Two identical gears do the middle reductions in a small greased gearbox, so we need 100,000 a year for 50,000 units. Each takes a 3:1 reduction from a 12-tooth pinion and passes the drive on, through another 3:1, to a 36-tooth wheel. Both meshes are module 0.5, 20°, at 12 mm centres; pinions are shifted out by half a module and wheels shifted in, with 0.08 mm of play.

The gear turns freely on a fixed hardened pin, 2 mm across, between two stops 7.4 mm apart. From the rear stop, the incoming pinion spans -0.9 to 3.6 mm, and the wheel to be driven starts at 3.8 mm and is up to 3.5 mm wide. At stall the outgoing mesh carries up to 49 N, in either direction.

One gear has to be both wheel and pinion: 36 teeth, 2.5 mm wide, with a 12-tooth pinion standing on it to a total of 7.0 mm. That leaves 0.4 mm of end play. The gap to the driven wheel is 1.1 mm with the play shared equally, and 0.9 mm with this gear fully forward.

At stall the pinion tooth sees 49 N over about 3.2 mm of face, about 90 MPa with a form factor of 0.35. Plastic would not last, so I use sintered steel hardened to 45 HRC. The two straight levels come out of one press stroke with nothing to cut. The outward shift avoids undercut and leaves 1.6 mm round the bore.

The bore is 2.03 mm, 0.03 mm over the pin. It runs there directly, without a bush, on grease and the oil in the steel's pores. Wear needs a life test.

The part in FreeCAD (millimetres):

```python
"""Compound gear. z = 0 is the wheel's rear face, 0.2 mm forward of the rear stop with the end play shared equally; the pinion points forward, to +z."""

from math import acos, cos, degrees, pi, radians, sin, tan

import FreeCAD as App
import Part
from FreeCAD import Vector


def polar(r, angle):
    return Vector(r * cos(radians(angle)), r * sin(radians(angle)), 0)


def spline(points):
    curve = Part.BSplineCurve()
    curve.interpolate(points)
    return curve.toShape()


MODULE, PRESSURE_ANGLE, SHIFT, BACKLASH, TOPPING = 0.5, radians(20), 0.5, 0.08, 0.05
PINION = 12
WHEEL = 36
FACE = 2.5
LEVEL = 3.6
END_PLAY = 0.2
GEAR_BORE = 2.03
GEAR_L = 2 * LEVEL - END_PLAY


def teeth(count):
    """Involute spur outline with round roots and a tooth on +x. Pinions are shifted out; wheels are shifted in, thinned and topped."""
    shift, thinning, topping = (SHIFT, 0, 0) if count == PINION else (-SHIFT, BACKLASH, TOPPING)
    step, pitch = 360 / count, MODULE * count / 2
    base, root, tip = pitch * cos(PRESSURE_ANGLE), pitch + MODULE * (shift - 1.25), pitch + MODULE * (shift + 1) - topping
    thickness = MODULE * (pi / 2 + 2 * shift * tan(PRESSURE_ANGLE)) - thinning
    involute = lambda angle: tan(angle) - angle
    radii = [base + (tip - base) * share for share in (0, 0.1, 0.3, 0.6, 1)]
    flank = [(r, degrees(thickness / 2 / pitch + involute(PRESSURE_ANGLE) - involute(acos(min(base / r, 1))))) for r in radii]
    outline = []
    for k in range(count):
        rise, fall = ([polar(r, k * step + side * half) for r, half in flank] for side in (-1, 1))
        outline += [
            spline(rise),
            Part.Arc(rise[-1], polar(tip, k * step), fall[-1]).toShape(),
            spline(fall[::-1]),
            Part.Arc(fall[0], polar(root, (k + 0.5) * step), polar(base, (k + 1) * step - flank[0][1])).toShape(),
        ]
    return Part.Face(Part.Wire(outline))


wheel = teeth(WHEEL).extrude(Vector(0, 0, FACE))
pinion = teeth(PINION).extrude(Vector(0, 0, GEAR_L - FACE)).translated(Vector(0, 0, FACE))
result = wheel.fuse(pinion).cut(Part.makeCylinder(GEAR_BORE / 2, GEAR_L))
Part.show(result)
```
